At the nose of each arm of a spot welding gun, this part holds the electrode holder, passes it the weld current and connects its cooling water. One design serves both arms, turned over for the lower.

Datum: centre of the arm's hole pattern; x toward the electrode, z away from the throat.

- Arm tongue: 36 mm thick, four 11 mm holes on a 54 mm square, end at x = 44, throat face at z = -43. It thickens to 40 mm behind x = -44, where a groove in each side, 19 mm wide and 13 mm deep at z = 9, makes room for the hose fittings.
- Holder: tube, 35 mm outside, axis at z = -13, rear end at x = 72, straight to x = 236. It must turn for alignment and come out for replacement.
- Water: two G1/8 hoses from behind, at y = ±26, z = 9. Supply enters a nipple on the holder's axis, with a 9 mm spigot 8 mm long behind a 21 mm collar 3.8 mm thick, which has two flats 9 mm apart, facing ±y. Return comes past the flats.
- Load: 4.5 kN along z at x = 278; 5.7 kN peak.
- Current: 7.5 kA, 40% of the time.
- 400 a year.

Force and current both want a large, tight contact, so the part is a fork over the tongue. The slot is 36.08 mm wide, and four M10 screws close its 16 mm cheeks. At 40 kN each they hold 4 × 40 × 2 × 0.14 × 0.038 = 1.7 kN m by friction. A weld asks 4.5 × 0.278 = 1.25, the peak 1.6.

One cheek has clearance holes and the other threads, so no nuts are needed. Dowels fix the position.

The holder sits 70 mm deep in a bore with a 2 mm slit above it, closed by two M8 screws. A hole between them takes a drift that spreads the slit. The O-ring groove lies behind the slit, where the bore is still whole.

The slit goes 30 mm below the lug's top, and is drawn for a 100 mm saw, with the centre of its end radius at x = 112, z = 49. That leaves 20 mm for the arbor, whose 34 mm collars take 17. An 80 mm saw would leave 10, and its 22 mm bore alone takes 11. At its top the slit runs 3 mm into the block, and ends 4 mm short of the nearest plug thread.

Water runs through the cheeks between the screw rows, then by cross holes to the nipple and back from a 31 mm chamber. Free-cutting brass suits this much drilling and tapping, conducts, and does not rust. It is milled from solid.

The part in CadQuery (millimetres):

```python
"""Clamp. The origin is in the middle of the rear face's edge at the throat; the brief's datum is at x = 38, z = 43."""

import math
import cadquery as cq

LEAD = 0.5  # lead-in chamfer of seats and spigots
G18 = 9.728
PLUG_THREAD = 8
PLUG_PORT = 11
WATERWAY = 6
TONGUE = 36
HOSE_LINE = 52
CLAMP_LONG = 180
CLAMP_WIDE = 68
CLAMP_HIGH = 87
CLAMP_BLOCK = 103
CLAMP_FORK = 84
CLAMP_BOLTS_AT, CLAMP_BOLTS, CLAMP_EDGE = (38, 43), (54, 54), 3
HOLDER_AXIS, BARREL_D, BARREL_FOOT = 30, 54, 44
LUG_REAR, LUG_LOW, LUG_TOP, LUG_WIDE, RIB_WIDE = 126, 55, 72, 36, 14
PINCH_X, PINCH_Z, DRIFT_D = (137, 163), 63, 8.5
SLIT, SLIT_SAW, SLIT_END = 2, 100, (150, 92)  # the saw's centre stays 20 above the lug, to clear the arbor's collars
SEAT_FLOOR, CHAMBER, SEAL_GROOVE = 110, (31, 4), (39, 113, 3.2)
PORT_Y, CROSS_X, RETURN_Y, FORK_PLAY = 26, 92, -11.5, 0.08
HOLDER_D = 35
TUBE_SEAT = (9, 9)


def grid(size, centre=(0, 0)):
    return [(centre[0] + i * size[0] / 2, centre[1] + j * size[1] / 2) for j in (1, -1) for i in (-1, 1)]


def prism(corners, wide):
    """A polygon seen from the side, wide across the middle; a third number rounds that corner."""
    body = cq.Workplane("XZ", origin=(0, wide / 2, 0)).polyline([corner[:2] for corner in corners]).close().extrude(wide)
    for x, z, *radius in corners:
        if radius:
            body = body.edges(cq.selectors.NearestToPointSelector((x, 0, z))).fillet(radius[0])
    return body


def holes(plane, origin, spots, d, depth):
    """Holes of one size in one face; a negative depth runs against the plane's normal."""
    return cq.Workplane(plane, origin=origin).pushPoints(spots).circle(d / 2).extrude(depth)


def cone(x, d, end_d, depth):
    """A cone on the holder's axis, from x toward the rear."""
    return cq.Solid.makeCone(d / 2, end_d / 2, depth, cq.Vector(x, 0, HOLDER_AXIS), cq.Vector(-1, 0, 0))


CLAMP_FACE, CHEEK_THICK = CLAMP_WIDE / 2, (CLAMP_WIDE - TONGUE) / 2
CLAMP_SIDE = [(0, 0, 8), (CLAMP_LONG, 0), (CLAMP_LONG, LUG_TOP, 8), (LUG_REAR + 7, LUG_TOP, 12),
              (CLAMP_BLOCK, CLAMP_HIGH), (0, CLAMP_HIGH, 8)]
LUG_SIDE = [(CLAMP_FORK, LUG_LOW - 5), (CLAMP_LONG, LUG_LOW - 5), (CLAMP_LONG, LUG_TOP, 8), (LUG_REAR, LUG_TOP, 6),
            (LUG_REAR, LUG_LOW, 4.5), (CLAMP_BLOCK, LUG_LOW, 4.5), (CLAMP_BLOCK, LUG_TOP), (CLAMP_FORK, LUG_TOP)]
CLAMP_SCREWS, PINCH_SCREWS = grid(CLAMP_BOLTS, CLAMP_BOLTS_AT), [(x, PINCH_Z) for x in PINCH_X]
CLAMP_DOWELS = [(CLAMP_BOLTS_AT[0], CLAMP_BOLTS_AT[1] + j * CLAMP_BOLTS[1] / 2) for j in (1, -1)]
CLAMP_PORTS = [(y, HOSE_LINE) for y in (PORT_Y, -PORT_Y)]
CLAMP_RISERS = [(CROSS_X, y) for y in (0, RETURN_Y)]
CHAMBER_FLOOR = SEAT_FLOOR - CHAMBER[1]


def barrel(top):
    """The clamp's nose, with its lug up to top."""
    r, blend = BARREL_D / 2, 10.5
    foot, lug = BARREL_FOOT / 2, LUG_WIDE / 2
    # heights of the blends' centres, and where the blends meet the barrel
    low = HOLDER_AXIS - math.sqrt((r + blend) ** 2 - (foot + blend) ** 2)
    high = HOLDER_AXIS + math.sqrt((r + blend) ** 2 - (lug + blend) ** 2)
    share = r / (r + blend)
    low_y, low_z = share * (foot + blend), HOLDER_AXIS + share * (low - HOLDER_AXIS)
    high_y, high_z = share * (lug + blend), HOLDER_AXIS + share * (high - HOLDER_AXIS)
    return (
        cq.Workplane("YZ", origin=(CLAMP_BLOCK, 0, 0))
        .moveTo(-foot, 0)
        .lineTo(foot, 0)
        .lineTo(foot, low)
        .tangentArcPoint((low_y, low_z), relative=False)
        .tangentArcPoint((high_y, high_z), relative=False)
        .tangentArcPoint((lug, high), relative=False)
        .lineTo(lug, top)
        .lineTo(-lug, top)
        .lineTo(-lug, high)
        .tangentArcPoint((-high_y, high_z), relative=False)
        .tangentArcPoint((-low_y, low_z), relative=False)
        .tangentArcPoint((-foot, low), relative=False)
        .close()
        .extrude(CLAMP_LONG - CLAMP_BLOCK)
    )


clamp = (
    cq.Workplane("XY")
    .box(CLAMP_BLOCK, CLAMP_WIDE, CLAMP_HIGH, centered=(False, True, False))
    .edges("<X and |Y").fillet(8)
    .edges(">X and |Z").chamfer(CLAMP_EDGE)
    .union(barrel(LUG_LOW))
    .union(prism(LUG_SIDE, LUG_WIDE))
    .union(prism(CLAMP_SIDE, RIB_WIDE))
)

# fork for the arm's tongue
clamp = clamp.cut(cq.Workplane("XY").box(2 * CLAMP_FORK, TONGUE + FORK_PLAY, 3 * CLAMP_HIGH))

# slit
slit_long = CLAMP_LONG + SLIT_SAW - SLIT_END[0]
clamp = clamp.cut(
    cq.Workplane("XZ", origin=(SLIT_END[0] + slit_long / 2, SLIT / 2, SLIT_END[1]))
    .slot2D(slit_long + SLIT_SAW, SLIT_SAW)
    .extrude(SLIT)
)

# clamp screws, their threads and the dowels
left, right = (0, CLAMP_FACE, 0), (0, -CLAMP_FACE, 0)
clamp = (
    clamp
    .cut(holes("XZ", left, CLAMP_SCREWS, 11, CHEEK_THICK))
    .cut(holes("XZ", right, CLAMP_SCREWS, 10, -CHEEK_THICK))
    .cut(holes("XZ", left, CLAMP_DOWELS, 6, CHEEK_THICK))
    .cut(holes("XZ", right, CLAMP_DOWELS, 6, -CHEEK_THICK))
)

# pinch screws, their threads and the hole for a drift that spreads the slit
lug_left, lug_right = (0, LUG_WIDE / 2, 0), (0, -LUG_WIDE / 2, 0)
clamp = (
    clamp
    .cut(holes("XZ", lug_left, PINCH_SCREWS, 9, LUG_WIDE / 2))
    .cut(holes("XZ", lug_right, PINCH_SCREWS, 8, -LUG_WIDE / 2))
    .cut(holes("XZ", lug_right, [(sum(PINCH_X) / 2, PINCH_Z)], DRIFT_D, -(LUG_WIDE / 2 - 1)))
)

# holder seat, with a groove for an O-ring 35 x 2.5, and return chamber
seat_d = HOLDER_D + 0.04
clamp = (
    clamp
    .cut(holes("YZ", (CLAMP_LONG, 0, HOLDER_AXIS), [(0, 0)], seat_d, SEAT_FLOOR - CLAMP_LONG))
    .cut(cone(CLAMP_LONG, seat_d + 2 * LEAD, seat_d, LEAD))
    .cut(holes("YZ", (SEAL_GROOVE[1], 0, HOLDER_AXIS), [(0, 0)], SEAL_GROOVE[0], SEAL_GROOVE[2]))
    .cut(holes("YZ", (SEAT_FLOOR, 0, HOLDER_AXIS), [(0, 0)], CHAMBER[0], -CHAMBER[1]))
)

# return hole, feed hole and seat of the tube nipple
floor = (CHAMBER_FLOOR, 0, HOLDER_AXIS)
clamp = (
    clamp
    .cut(holes("YZ", floor, [(RETURN_Y, 0)], WATERWAY, CROSS_X - CHAMBER_FLOOR))
    .cut(holes("YZ", floor, [(0, 0)], 5, CROSS_X - CHAMBER_FLOOR))
    .cut(holes("YZ", floor, [(0, 0)], TUBE_SEAT[0], -TUBE_SEAT[1]))
    .cut(cone(CHAMBER_FLOOR, TUBE_SEAT[0] + 2 * LEAD, TUBE_SEAT[0], LEAD))
    # the drill's point in the nipple's seat
    .cut(cone(CHAMBER_FLOOR - TUBE_SEAT[1], TUBE_SEAT[0] - 0.2, 0, 0.3 * TUBE_SEAT[0]))
)

# supply from the +y port to the tube, return from the chamber to the -y port
cross, top = [(CROSS_X, HOSE_LINE)], (0, 0, CLAMP_HIGH)
clamp = (
    clamp
    .cut(holes("YZ", (0, 0, 0), CLAMP_PORTS, 8, CROSS_X))
    .cut(holes("XZ", left, cross, WATERWAY, CLAMP_FACE))
    .cut(holes("XZ", right, cross, WATERWAY, -(CLAMP_FACE + RETURN_Y)))
    .cut(holes("XY", top, CLAMP_RISERS, WATERWAY, -(CLAMP_HIGH - HOLDER_AXIS + 3)))
)

# hose ports and plugs
clamp = (
    clamp
    .cut(holes("YZ", (0, 0, 0), CLAMP_PORTS, G18, 9))
    .cut(holes("XZ", left, cross, PLUG_THREAD, PLUG_PORT))
    .cut(holes("XZ", right, cross, PLUG_THREAD, -PLUG_PORT))
    .cut(holes("XY", top, CLAMP_RISERS, PLUG_THREAD, -PLUG_PORT))
)

result = clamp
```
